- Fixed pin on which a double gear turns, just inside a pool cleaner's wheel.
- Datum: the end face of a 9 mm plastic boss. Its 3.36 mm hole is 17 mm deep and open at the far end; in one of the two places plastic surrounds it only over the first 9 mm and the last 2.5 mm. The pin must stay in it for life.
- The gear is 15 mm long, has a 4.25 mm bore and needs 0.3 mm of play at each end. Its smaller teeth have a root circle of 10.1 mm.
- The wheel's web lies 18 mm from the datum and can come 0.3 mm nearer.
- Loads with the wheel jammed: 53 N at 12.7 mm from the datum and 18 N at 3.3 mm.
- Sandy, chlorinated water.
- 200,000 a year.

This is a cantilever that must also set the gear's play, with no room for a nut. I cold-head it from 316 wire: the tail is extruded and the head upset in one blow. Extrusion leaves a cone about 1 mm long between journal and tail, which would wedge in the hole's mouth, so a lathe then turns the shoulder square.

The journal is 4 mm across and 15.6 mm long, which is the gear plus 0.3 mm at each end. It steps down to a 3.4 mm tail, and the shoulder stops on the boss, so pressing the pin home sets the play without a gauge.

Bending is worst in the tail. With both loads taken in one direction, the moment at that shoulder is 53 × 12.7 + 18 × 3.3 = 730 N mm, and the stress is about 190 MPa. The moment rises a little further in, before the plastic takes the load up. With 2 mm allowed for that, it is 730 + (53 + 18) × 2 = 872 N mm, and the stress on the knurl's 3.2 mm core is about 270 MPa, which cold-worked 316 carries.

The tail is 17 mm long and knurled to hold in the plastic. A plain tail would be only 0.04 mm over its hole, which moulding scatter and creep can use up. So I roll 24 straight ridges into it after the turning, 3.6 mm over their crests, which is 0.24 mm over the hole. They lie from 2 to 8 mm behind the shoulder, where plastic surrounds the tail in both places. The plain 9 mm ahead of them lead the pin in straight, and the plain 2 mm behind them let the plastic spring back and keep the shoulder's corner whole. The head is 6.8 mm across, inside the tooth roots, and only 1.1 mm high. It ends 16.7 mm from the boss and clears the web by 1 mm even with the wheel pushed in.

The model, in CadQuery:

```python
"""Pinion pin. Headed; its knurled tail is pressed in up to the shoulder, which sets the pinion's end play.
z = 0 lies under the head and +z points to the wheel's web; the boss's end face, the brief's datum, is at z = -15.6."""

import cadquery as cq

END_PLAY = 0.3
PIN_D = 4
CLUSTER_L = 15
TAIL_D = 3.4
TAIL_L = 17
KNURL_D, KNURL_RIDGES = 3.6, 24  # over the crests; rolled, so the valleys lie as deep under the tail's surface as the crests stand over it
KNURL_FROM, KNURL_TO = 2, 8  # distances from the shoulder


def turned(outline):
    """A body of revolution about z from points (radius, z)."""
    return cq.Workplane("XZ").polyline(outline).close().revolve(360, (0, 0), (0, 1))


PIN_JOURNAL = CLUSTER_L + 2 * END_PLAY
CLUSTER_PIN_L = PIN_JOURNAL + TAIL_L
KNURL_LOW, KNURL_HIGH = -PIN_JOURNAL - KNURL_TO, -PIN_JOURNAL - KNURL_FROM
PINION_PIN = [(0, -CLUSTER_PIN_L), (TAIL_D / 2 - 0.4, -CLUSTER_PIN_L), (TAIL_D / 2, 0.6 - CLUSTER_PIN_L), (TAIL_D / 2, KNURL_LOW), (KNURL_D / 2, KNURL_LOW + 0.2), (KNURL_D / 2, KNURL_HIGH), (TAIL_D / 2, KNURL_HIGH), (TAIL_D / 2, -PIN_JOURNAL), (PIN_D / 2, -PIN_JOURNAL), (PIN_D / 2, 0), (3.4, 0), (3.4, 0.8), (3.1, 1.1), (0, 1.1)]  # radius, z

pin = turned(PINION_PIN)
valley, low = TAIL_D - KNURL_D / 2, KNURL_LOW - 0.1  # the valleys run out 0.1 past the ridges
groove = (
    cq.Workplane("XY", origin=(0, 0, low))
    .polyline([(valley, 0), (valley + 0.23, -0.23), (valley + 0.23, 0.23)])
    .close()
    .extrude(KNURL_HIGH + 0.1 - low)
    .val()
)
grooves = (
    cq.Workplane("XY")
    .polarArray(0, 0, 360, KNURL_RIDGES)
    .eachpoint(lambda loc: groove.moved(loc))
)

result = pin.cut(grooves)
```
